We need the right front leg of a floor-standing wet blast cabinet, 40 a year. It also carries the operator's air controls. Measure from the cabinet's outer front corner at floor level: in, back, up.

- It stands on two rails, 50 wide and 25 high, that meet at the corner. At 870 up it meets the front and side walls.
- The hopper's underside is 798 up at 123 back, and falls 33° toward the rear. Along the side wall it falls 62° inward instead, and is 836 up at 25 in.
- A vertical air line runs 118 in and 88 back. Regulator (neck 42, 640 up) and valve (302 up) seat on a plane 32 in front of it, turned 45° to the operator. The valve takes two M6 screws, one 40 above its middle and 3 inward, the other 40 below and 28 outward.
- A 52 mm gauge sits in that plane, 108 in, 32 back, 730 up.
- A 20 mm cable tube starts 195 back, 16 in, 790 up.
- Two cable saddles go on M6 studs at the side, 130 back, 250 and 650 up.

Worst load is 6 kN, when the machine rocks on two legs. Floors are wet.

One folded sheet can be both column and control panel, so I make the leg from 3 mm stainless 304, laser-cut and bent four times at 4 mm inside radius. From the rear it has a 25 mm lip, a 195 mm side, an 80 mm front, a wing at 45° and a second 25 mm lip.

The wing runs 120 mm in and 120 mm back, a face 170 mm wide that takes regulator and gauge. The lips stiffen both free edges, and the side's lip gives the cable tube a face to weld to. The wing's top is cut to the slope of the hopper. Behind the rail it steps down to 5 mm off the floor.

Holes are cut with the blank: 52.5 and 42.5 mm for gauge and regulator, two of 6.6 mm for the valve and two of 6 mm for press-in studs.

The section is smallest at the top, where only the side and front meet the walls: about 260 x 3 mm. There 6,000 N on 780 mm² is 7.7 MPa, so stiffness and welding set the thickness.

The model, in CadQuery:

```python
"""Right front leg."""

import math
import cadquery as cq

M6 = (6, 1)
CLEAR = {M6: 6.6}  # holes for screws to ISO 273
SKIRT_Z = 870  # lower edge of the chamber
SHEET, SHEET_R = 3, 4  # walls and legs; inside bend radius
THICK = 4
RAIL_W = 50
RAIL_H = 25
LEG_FRONT = 80
LEG_SIDE = 195
LEG_LIP = 25
LIP_DROP = 40
WING, WING_FOOT = 120, 5  # the front legs' wings run so far in and back, and end so far off the floor
RIM_Z = 878
RIM_IN = SHEET + THICK
SUMP_Z = 637
SUMP_FRONT = 378
GAUGE_AT, REGULATOR_AT, AIR_VALVE_SCREWS = (42, 730), (89, 640), [(92, 342), (61, 262)]
GAUGE_D, REGULATOR_NECK = 52, 42  # where they pass the wing
SADDLE_HOLE = 20
LEG_SADDLE_Y, LEG_SADDLE_Z = 150, (250, 650)


def sin(degrees):
    return math.sin(math.radians(degrees))


def cos(degrees):
    return math.cos(math.radians(degrees))


def tan(degrees):
    return math.tan(math.radians(degrees))


PAN_FALL = math.degrees(math.atan2(RIM_Z - SUMP_Z, SUMP_FRONT - RIM_IN))  # at the front and rear


def under_pan(y):
    """Height of the pan's dry face at the front."""
    return RIM_Z - (y - RIM_IN) * tan(PAN_FALL) - THICK / cos(PAN_FALL)


def panel(start, along, outline):
    """Outline of an upright panel, drawn on its outer face as (distance from start, height)."""
    plane = cq.Plane(origin=(*start, 0), xDir=(*along, 0), normal=(along[1], -along[0], 0))
    return cq.Workplane(plane).polyline(outline).close()


def bend(centre, a0, a1, z0, z1):
    """An upright bend from angle a0 to a1 about its centre."""

    def at(radius, angle):
        return centre[0] + radius * cos(angle), centre[1] + radius * sin(angle)

    middle = (a0 + a1) / 2
    return (
        cq.Workplane("XY", origin=(0, 0, z0))
        .moveTo(*at(OUTER_R, a0))
        .threePointArc(at(OUTER_R, middle), at(OUTER_R, a1))
        .lineTo(*at(SHEET_R, a1))
        .threePointArc(at(SHEET_R, middle), at(SHEET_R, a0))
        .close()
        .extrude(z1 - z0)
    )


OUTER_R = SHEET_R + SHEET
setback = OUTER_R * tan(45 / 2)  # of the flats at the wing's bends
wing_length = WING * math.sqrt(2)
step = (RAIL_W + 1) * math.sqrt(2)
top = under_pan(WING + SHEET)
wing_slope = (SKIRT_Z - top) / wing_length
lip_slope = (top - under_pan(WING + LEG_LIP)) / LEG_LIP

# heights of the sloping edges where the bends begin
side_lip_top = SKIRT_Z - OUTER_R * LIP_DROP / LEG_LIP
wing_top = SKIRT_Z - setback * wing_slope
wing_lip_top = top - setback * lip_slope

side_lip = panel(
    (-LEG_LIP, LEG_SIDE),
    (1, 0),
    [(0, RAIL_H), (LEG_LIP - OUTER_R, RAIL_H), (LEG_LIP - OUTER_R, side_lip_top), (0, SKIRT_Z - LIP_DROP)],
).extrude(SHEET)

side = (
    panel(
        (0, LEG_SIDE),
        (0, -1),
        [(OUTER_R, RAIL_H), (LEG_SIDE - OUTER_R, RAIL_H), (LEG_SIDE - OUTER_R, SKIRT_Z), (OUTER_R, SKIRT_Z)],
    )
    .pushPoints([(LEG_SIDE - LEG_SADDLE_Y + SADDLE_HOLE, z) for z in LEG_SADDLE_Z])
    .circle(M6[0] / 2)
    .extrude(SHEET)
)

front = panel(
    (0, 0),
    (-1, 0),
    [(OUTER_R, RAIL_H), (LEG_FRONT - setback, RAIL_H), (LEG_FRONT - setback, SKIRT_Z), (OUTER_R, SKIRT_Z)],
).extrude(SHEET)

# The wing steps down behind the rail.
wing = (
    panel(
        (-LEG_FRONT, 0),
        (-1, 1),
        [
            (setback, RAIL_H),
            (step, RAIL_H),
            (step, WING_FOOT),
            (wing_length - setback, WING_FOOT),
            (wing_length - setback, top + setback * wing_slope),
            (setback, wing_top),
        ],
    )
    .pushPoints([GAUGE_AT])
    .circle((GAUGE_D + 0.5) / 2)
    .pushPoints([REGULATOR_AT])
    .circle((REGULATOR_NECK + 0.5) / 2)
    .pushPoints(AIR_VALVE_SCREWS)
    .circle(CLEAR[M6] / 2)
    .extrude(SHEET)
)

wing_lip = panel(
    (-LEG_FRONT - WING, WING),
    (0, 1),
    [(setback, WING_FOOT), (LEG_LIP, WING_FOOT), (LEG_LIP, under_pan(WING + LEG_LIP)), (setback, wing_lip_top)],
).extrude(SHEET)

leg = (
    side_lip
    .union(bend((-OUTER_R, LEG_SIDE - OUTER_R), 90, 0, RAIL_H, side_lip_top))
    .union(side)
    .union(bend((-OUTER_R, OUTER_R), 0, -90, RAIL_H, SKIRT_Z))
    .union(front)
    .union(bend((setback - LEG_FRONT, OUTER_R), -90, -135, RAIL_H, wing_top))
    .union(wing)
    .union(bend((OUTER_R - LEG_FRONT - WING, WING + setback), -135, -180, WING_FOOT, wing_lip_top))
    .union(wing_lip)
)

result = leg
```
